- Turns with a heavy arm by 75°, from parked to closed, counterclockwise from above. It trips a switch at each end and meets a buffer when parked.
- Datum: the swing axis and the crank's top face, Ø42, on which it sits. Angles are from x, arm parked.
- Crank: four M4 screws on Ø34.5 at 0°, 90°, 180° and 270°; two 3 mm dowels at -45° and 135°, standing 6 proud.
- Switch rollers at 180° (parked) and -20° (closed). A free roller's crown stands 36.7 from the axis; it clicks at 39.0 ± 0.8 and bears 1 more. Slots let each switch be set up to 1.2 in or out. The rollers are Ø4.8 and 3 wide, centred 5.8 up.
- Buffer: a Ø10 pad, centred at x = -30 and 5.5 up, its face at y = 7. Landing force 820 N.
- A fixed Ø26 shaft passes through; its flange hangs 12 above the datum.
- 120 a year.

Two lobes on a Ø42 ring do all three jobs. One points to 180°, the other to -95°, so that it reaches -20° after the 75° swing. Both end at radius 39.7, which presses a switch 0.7 past its click once its slots have set that click to 39.0. A ramp leads up from radius 36.4, 0.3 below the free roller of a nominal switch. A switch set 0.8 in has its free crown at 35.9, so its roller meets the ramp's corner 0.5 up, where its own round slopes at 38° and still lifts it.

The buffer strikes the flank of the first lobe, flat at y = 7. The lobes are 11 high to take the Ø10 pad, and 1 clear of the shaft's flange. Inside Ø50 the cam is only 7 thick, so the M4 heads lie no higher than the lobes.

At the lobe's root, 9 inside the pad's centre, 820 N bends a 7 x 13 section to about 37 MPa. The dowels take the torque and the thrust: 24.6 N m at 17.25 is 713 N each, and half of the 820 N, at 45° to that, makes 1044 N on the worse one, or 58 MPa on the aluminium.

So milled 6061 is enough, anodised against the rollers.

The model, in CadQuery:

```python
"""Switch cam. One lobe trips the open switch and meets the parked stop, the other trips the closed switch."""

import cadquery as cq

CLEAR = {2: 2.4, 3: 3.4, 4: 4.5, 5: 5.5, 6: 6.6, 8: 9}
SMALL_CORNER = 4.5
SWING = 75
SLOT_R = 53.5
SLOT_ANGLES = (180, -20)
NECK_D = 42
NECK_BORE = 27
NECK_PCD = 34.5
NECK_DOWEL = 3
CLICK_Y, PAST_CLICK = 14.5, 0.7  # a switch makes with its roller's crown here, within 0.8, and bears 1 more; each is set this far past its own click
TRIP_Y = CLICK_Y - PAST_CLICK
CAM_R = SLOT_R - TRIP_Y
CAM_T = 7
LOBE_T, CAM_RECESS = 11, 50  # the lobes stand 1 higher than the parked pad is wide, outside the room for the screws' heads
CAM_LOBES = [(SLOT_ANGLES[0], -1), (SLOT_ANGLES[1] - SWING, 1)]  # open, closed: where each points, and the way it turns to its switch
LOBE_BACK, LOBE_CREST, LOBE_FRONT, LOBE_RISE = -6, 1, 7, 4

r = NECK_D / 2
lobe = [(0, LOBE_BACK), (CAM_R + 1, LOBE_BACK), (CAM_R, LOBE_CREST), (CAM_R - LOBE_RISE, LOBE_FRONT), (0, LOBE_FRONT)]

cam = cq.Workplane("XY").circle(r).extrude(LOBE_T)
for angle, turn in CAM_LOBES:
    cam = cam.union(
        cq.Workplane("XY")
        .polyline([(x, turn * y) for x, y in lobe])
        .close()
        .extrude(LOBE_T)
        .rotate((0, 0, 0), (0, 0, 1), angle)
    )
cam = cam.intersect(cq.Workplane("XY").circle(CAM_R).extrude(LOBE_T))

# the lobes' roots, without the round's seam at +x
cam = (
    cam.edges("|Z")
    .edges(cq.selectors.BoxSelector((-r, -r, 0), (r - 1, r, LOBE_T)))
    .fillet(SMALL_CORNER)
)

cam = cam.cut(
    cq.Workplane("XY", origin=(0, 0, CAM_T)).circle(CAM_RECESS / 2).extrude(LOBE_T - CAM_T)
)

result = (
    cam.copyWorkplane(cq.Workplane("XY", origin=(0, 0, LOBE_T)))
    .hole(NECK_BORE)
    .polarArray(NECK_PCD / 2, 0, 360, 4)
    .hole(CLEAR[4])
    .polarArray(NECK_PCD / 2, -45, 360, 2)
    .hole(NECK_DOWEL)
)
```
